When a conveyor's head shaft is moved to tighten its chains, the gearmotor on the hood must move with it, or the drive chain is pulled too tight. One arm on the drive side's bearing slide links the two.

Distances are from the slide's outer face, heights from the tension rod's axis:

- Slide: a 12 mm steel plate that reaches 105 mm above and below the axis.
- Tension rod: M16, 20 mm out. It pushes the slide along and bears 6.35 kN in a jam.
- Draw rod to the motor base: M12, parallel to it, 34 mm out and 201.5 mm up.
- On the way the arm passes notches in the hood and the motor base, between 156 and 175 mm up. They start 19 mm out and, after all travel is taken off, leave 26 mm along the rods.
- A cover stands 50 mm out.
- At the clutch's slip the drive chain pulls with 400 N m / 0.121 m = 3.3 kN. Up to 1.5 kN of it acts along the draw rod.
- 60 a year.

Both rods run the same way, 14 mm apart sideways and 201.5 mm in height. One flat piece square to them can hold both, so the arm is laser-cut from 20 mm S235 plate and welded to the slide by its edge.

The foot is 125 mm long and ends 5 mm inside the slide's edge, which leaves room for the weld. It takes the larger force, the 6.35 kN of the tension rod, close to the seam.

Above the foot the arm steps outward to a neck 24 mm wide. That passes the notches with 3 mm on its inner side and at least 3 mm before and behind, and clears the cover by 4 mm. The draw rod bends the neck with 1,500 N x 71 mm / (24 x 20² / 6) = 67 MPa.

The M16 and M12 holes are tapped after welding, so that heat doesn't pull the threads out of line. Both threads run through the full 20 mm.

CAD program (FreeCAD, mm):

```python
"""Slide arm. The drive side's lug. It reaches out through the hood and takes the motor base along.
x runs outward from the conveyor's middle, with the slide's outer face at x = 402; y runs along the rods, and z up from the tension rod's axis."""

import FreeCAD as App
import Part
from FreeCAD import Vector

HALF = 390
AXIS_DEPTH = 137.5
HOOD_HIGH = 25
SLIDE_T = 12
BLOCK_T = 20
BLOCK_W = 50
TENSION_X = 422
TENSION_D = 16
BASE_T = SLIDE_T
DRAW_X = 436
DRAW_H = 27
ARM_NECK = 24
ARM_KNEE = (100, 130)
BOLT = 12


def outline(*corners):
    """A polygon, BLOCK_T thick; a third number rounds that corner."""
    points = [Vector(c[0], BLOCK_T / 2, c[1]) for c in corners]
    body = Part.Face(Part.makePolygon(points + points[:1])).extrude(Vector(0, -BLOCK_T, 0))
    for x, z, radius in (c for c in corners if len(c) == 3):
        corner = Vector(x, 0, z)
        edges = [e for e in body.Edges if e.CenterOfMass.distanceToPoint(corner) < 0.01]
        body = body.makeFillet(radius, edges)
    return body


def hole(x, z, d):
    """The cutter for a round hole through the thickness."""
    return Part.makeCylinder(d / 2, BLOCK_T, Vector(x, -BLOCK_T / 2, z), Vector(0, 1, 0))


foot, inner, outer, rod = HALF + SLIDE_T, DRAW_X - ARM_NECK / 2, DRAW_X + ARM_NECK / 2, AXIS_DEPTH + HOOD_HIGH + BASE_T + DRAW_H
low, top = -BLOCK_W / 2, rod + ARM_NECK / 2
arm = outline((foot, low), (outer, low, 8), (outer, top, 8), (inner, top, 8), (inner, ARM_KNEE[1], 10), (foot, ARM_KNEE[0]))
arm = arm.cut(hole(TENSION_X, 0, TENSION_D))
arm = arm.cut(hole(DRAW_X, rod, BOLT))

result = arm
Part.show(result)
```
